Background: an exercise cycle's saddle is raised and lowered on a post that slides in a frame tube leaning back 18 degrees. Distances are along the post from the tube's top, with the saddle at its lowest.

- Plastic sleeve in the tube: flat oval bore, 70.5 x 30.5 mm, from 3 mm above the tube's top to 110 mm below it.
- A sprung 10 mm pin enters from the front, 40 mm down.
- Travel 180 mm or more, in steps of 30 mm or less. The post must fill the sleeve at every setting.
- On top, a level box section 30 mm wide is welded on. Its underside crosses the post's axis 39 mm up.
- A frame tube crosses below. Nothing may reach past 335 mm down, including a 2 mm end plug.
- Load: 1,500 N, up to 140 mm behind the tube's top.
- The user must see the highest safe setting.
- Sweat. 4,000 a year.

The sleeve calls for flat oval tube, 70 x 30, which also keeps the saddle from twisting. With a 2 mm wall, the 210 N m at the sleeve's top gives about 50 MPa beside a pin hole. The pin bears on the wall with about 1,430 N / (10 x 2) = 71 MPa. S235 takes both.

I put nine 10.5 mm holes in the front edge, 25 mm apart, the first 40 mm down. That gives 200 mm of travel.

The foot ends 330 mm down, which with its plug leaves 3 mm to the limit. At the highest setting 130 mm is still in the tube, 20 mm more than the sleeve's depth.

A line is milled 1 mm deep in the right flank, 197 mm down, and comes level with the sleeve's top at the last hole. It lies at the middle of the flank, where fore-and-aft bending hardly stresses the wall. The top is mitred to meet the level box. Chrome gives a hard surface that slides well and resists sweat.

The model, in CadQuery:

```python
"""Seat post."""

from math import cos, radians
import cadquery as cq

POST = (70, 30, 2)
LEAN = 18
SEAT_Z = 614
HOLE_PITCH = 25
PIN_HOLE = 10.5
PIN_HOLE_DEPTH = 6
KNOB_DROP = 40
SEAT_TRAVEL = 200
SLEEVE_FLANGE = 3
SEAT_LIMIT = SLEEVE_FLANGE - SEAT_TRAVEL  # the line of least insertion, level with the sleeve's top at the highest setting
SEAT_POST_FOOT = -330
BOX = (60, 30, 1.5)
TICK = (14, 2.5, 1)
SLIDE_Z = 681
SEAT_POST_TOP = (SLIDE_Z - BOX[0] / 2 - SEAT_Z) / cos(radians(LEAN))  # on the post's axis, at the underside of the slide
SEAT_POST_HOLES = [(0, -KNOB_DROP - k) for k in range(0, SEAT_TRAVEL + 1, HOLE_PITCH)]

depth, width, wall = POST

# A length of oval tube along z, with room for the mitre
post = (
    cq.Workplane("XY", origin=(0, 0, SEAT_POST_FOOT))
    .slot2D(depth, width)
    .slot2D(depth - 2 * wall, width - 2 * wall)
    .extrude(SEAT_POST_TOP + depth / 2 - SEAT_POST_FOOT)
)

# Mitre under the slide
mitre = (
    cq.Workplane("XY", origin=(0, 0, SEAT_POST_TOP))
    .transformed(rotate=(0, LEAN, 0))
    .rect(2 * depth, 2 * depth)
    .extrude(depth)
)
post = post.cut(mitre)

# Pin holes in the front wall
pin_holes = (
    cq.Workplane("YZ", origin=(depth / 2, 0, 0))
    .pushPoints(SEAT_POST_HOLES)
    .circle(PIN_HOLE / 2)
    .extrude(-PIN_HOLE_DEPTH)
)
post = post.cut(pin_holes)

# Least insertion mark
tick = (
    cq.Workplane("XZ", origin=(0, -width / 2, SEAT_LIMIT))
    .slot2D(*TICK[:2])
    .extrude(-TICK[2])
)
result = post.cut(tick)
```
